A prism housing on a binocular head is open on its outer side, so that the prism can be cemented in. This part closes it against dust and light, and the user grips it to set the eye spacing.

Datum: x = 0, y = 0 on the head's hinge axis; depth from the back of the housing's front flange.

- Flange outline: x to 58.5, y ±20, outer corners of radius 19.5.
- Seam with the housing's outer walls: x = 25 at the flange; it leans 1° toward the hinge with depth, to x = 23.9 at depth 59.
- Housing tongue to fasten to: x 22.8 to 31.4, y ±17.85, depth 0 to 55.5; it narrows by 1° a side with depth.
- Prism: y ±9, out to x = 47.5 at depth 15 to 33, then sloping at 45° back to x = 29.5 at depth 51.
- The head's face, past which the housing swings: depth 61.
- Finger force: 5 N. It must come off for service.
- 20,000 a year.

A shell open toward the flange and toward the hinge does the job. It is moulded in ABS with 2 mm walls and follows the flange's outline, so the housing feels like one body. It draws along the hinge's direction, with 1° of draft that matches the tongue.

The shell's sides lap the tongue by about 6 mm with 0.1 mm between them, which keeps dust and light out there without a seal. The rest is closed with foam: without it, the gap at the flange would be an open slit about 77 mm long beyond the tongue, and at the far end the tongue stops 1.5 mm short of the shell's floor, behind the open seam. A self-adhesive strip of soft black foam 0.5 mm thick and 1.5 mm wide, cut to the rim's curve, runs along the whole rim, and one 2 mm thick and 4 mm wide lies on the floor under the tongue's end, from side to side. The cover slides on from the side 1 mm nearer the head, where it has 2 mm to spare, so that neither strip is dragged off. Then it is pushed up to the flange, which presses the strips to 0.2 and 1.5 mm, and screwed down. The gaps are 0.3 mm at the seam and 0.2 mm at the flange, so neither edge holds the cover off its seat.

Its far end slopes at 39°, near the prism's own slope. It ends at depth 59, clear of the head's face.

Four M2 countersunk screws enter the tongue from both sides, at x = 28.5 and depths of 6 and 51. The countersinks are 1.2 mm deep in the 2 mm wall, and the heads lie flush under the fingers. They are drilled after moulding, which saves two slides.

The model, in OpenSCAD:

```openscad
// Right cover. The hinge axis is z, which rises toward the flange; the flange's
// back is at z = HOUSING_WALL, so depth = 97 - z.

$fn = 96;

SHELL = 2;
HOUSING_REAR = 38;
HOUSING_WALL = 97;
HOUSING_FRONT = 100;
SEAM = 25;
SLANT = [[30, HOUSING_REAR], 39];
DRAFT = 1;
eps = 0.01;

// A countersunk screw hole; its mouth is at the origin and faces +z.
module drill(d, depth, sink) {
    r = d / 2;
    rotate_extrude()
        polygon([[0, 1], [sink / 2, 1], [sink / 2, 0], [r, r - sink / 2],
                 [r, -depth], [0, -depth - 0.6 * r]]);
}

module cover_bolts() {
    for (s = [-1, 1], z = [46, 91])
        translate([28.5, s * (20 - (HOUSING_FRONT - z) * tan(DRAFT)), z])
            rotate([-90 * s, 0, 0])
                drill(d = 2.2, depth = 3, sink = 4.5);
}

// The hinge's side of the seam between a housing and its cover.
module inboard(gap = 0) {
    x = SEAM + gap;
    rotate([90, 0, 0])
        linear_extrude(100, center = true)
            polygon([[-40, 10], [x - (HOUSING_FRONT - 10) * tan(DRAFT), 10],
                     [x, HOUSING_FRONT], [-40, HOUSING_FRONT]]);
}

// The rounded body, narrowing towards the rear, with its slanted corner.
module cover_form(inset) {
    x = SLANT[0][0];
    z = SLANT[0][1];
    slope = SLANT[1];
    r = 19.5 - inset;
    h = HOUSING_FRONT - z - inset;
    intersection() {
        hull()
            for (u = [10, 39], v = [-0.5, 0.5])
                translate([u, v, z + inset])
                    cylinder(h = h, r1 = r - h * tan(DRAFT), r2 = r, $fn = 192);
        translate([x, 0, z])
            rotate([0, -slope, 0])
                translate([-100, -50, inset])
                    cube([200, 100, 100]);
    }
}

// Two strips of soft foam, not drawn, are stuck in after moulding: 0.5 x 1.5 on the
// rim, for the gap of 0.2 at the flange, and 2 x 4 on the floor under the tongue's end.
module cover_moulding() {
    difference() {
        cover_form(0);
        cover_form(SHELL);
        inboard(0.3);
        translate([-50, -50, HOUSING_WALL - 0.2])
            cube([150, 100, HOUSING_FRONT - HOUSING_WALL + 0.2 + eps]);
    }
}

difference() {
    cover_moulding();
    cover_bolts();
}
```
